Shield a lifter's vacuum pump from knocks with a cover that comes off for service. The datum is the lower front edge of the frame's rail, with x from the frame's middle. The rail's front face has M4 threads 12.5 mm above the edge, at x -39 and 62. The pump spans x -85 to 85, from 23.5 to 89.5 mm below the edge, and stands 69 mm forward. Its hose leaves on the left; a cable plug on the right reaches x 107. A bracket lip 107.5 mm below the edge has M4 nuts at x -50 and 60, 45 mm behind it. As the frame turns, the cover passes a fixed spring: from 60 to 75 mm forward, the first 12 mm below the edge must stay empty. The pump needs cooling air. 600 are built yearly, for outdoor use.

The pump needs a guard in front and below, while its sides must let out a hose, a cable and warm air. I therefore bend one strip of 2 mm 5052-H32 aluminium and leave both ends open. It is 203 mm wide, from x -90 to 113, and so covers the plug too.

A tab lies on the rail's front face. From there the sheet slopes outward and reaches full depth about 25 mm below the rail's edge. A square shoulder right under the rail would hit the fixed spring on each turn; the slope clears the spring's space by about 5 mm. The front face stands 74 mm forward, which leaves 3 mm over the pump's bolt heads.

The bottom runs back under the bracket's lip. Two 4.5 mm holes there and two in the tab take M4 screws, all reached from outside.

CAD program (CadQuery, mm):

```python
"""Pump cover.

x runs to the right, y up and z forward. The part's origin is at the frame's middle, 22.5 mm below the rail's lower front edge and 72 mm in front of it.
The heights and depths in the constants count from the frame's own zero, where that edge has height -190.5 and depth 108.
"""

import math
import cadquery as cq

M4_CLEAR = 4.5

TUBE = 63.5
FRAME_REAR = 44.5
FRAME_FRONT = FRAME_REAR + TUBE
SHEET_T, BRACKET_T, BEND_RATIO = 2, 3, 1.25
PUMP_COVER_X, PUMP_COVER_FRONT, PUMP_COVER_H = (-90, 113), 182, (-170, -190, -213, -300)
LIP_SCREW_DEPTH = 63
PUMP_COVER_SCREWS = [(x, -178) for x in (-39, 62)]
LIP_SCREWS = [(x, LIP_SCREW_DEPTH) for x in (-50, 60)]

PUMP_COVER_AT = cq.Vector(0, PUMP_COVER_H[2], PUMP_COVER_FRONT - SHEET_T)

half, (top, knee, brow, bottom) = SHEET_T / 2, PUMP_COVER_H
rear = FRAME_REAR + 2 * BRACKET_T
inner_r = BEND_RATIO * SHEET_T
outer_r = inner_r + SHEET_T

# The sloping sheet's faces meet the upright ones this far above and below the middle line's corners
slope = math.atan2(PUMP_COVER_FRONT - FRAME_FRONT - SHEET_T, knee - brow)
shift = half * math.tan(slope / 2)

front_knee = (knee + shift, FRAME_FRONT + SHEET_T)
front_brow = (brow + shift, PUMP_COVER_FRONT)
front_bottom = (bottom, PUMP_COVER_FRONT)
back_knee = (knee - shift, FRAME_FRONT)
back_brow = (brow - shift, PUMP_COVER_FRONT - SHEET_T)
back_bottom = (bottom + SHEET_T, PUMP_COVER_FRONT - SHEET_T)

cover = (
    cq.Workplane("YZ", origin=(PUMP_COVER_X[0], 0, 0))
    .polyline([
        (top, FRAME_FRONT + SHEET_T), front_knee, front_brow, front_bottom, (bottom, rear),
        (bottom + SHEET_T, rear), back_bottom, back_brow, back_knee, (top, FRAME_FRONT),
    ])
    .close()
    .extrude(PUMP_COVER_X[1] - PUMP_COVER_X[0])
)

# Bends
middle_x = sum(PUMP_COVER_X) / 2
for (height, depth), radius in [
    (front_knee, inner_r), (back_knee, outer_r),
    (front_brow, outer_r), (back_brow, inner_r),
    (front_bottom, outer_r), (back_bottom, inner_r),
]:
    corner = cq.selectors.NearestToPointSelector((middle_x, height, depth))
    cover = cover.edges("|X").edges(corner).fillet(radius)

# Screw holes in the upper flange and in the lip
cover_holes = (
    cq.Workplane("XY", origin=(0, 0, FRAME_FRONT))
    .pushPoints(PUMP_COVER_SCREWS)
    .circle(M4_CLEAR / 2)
    .extrude(SHEET_T)
)
lip_holes = (
    cq.Workplane("XZ", origin=(0, bottom + SHEET_T, 0))
    .pushPoints(LIP_SCREWS)
    .circle(M4_CLEAR / 2)
    .extrude(SHEET_T)
)
cover = cover.cut(cover_holes).cut(lip_holes)

result = cover.translate(PUMP_COVER_AT * -1)
```
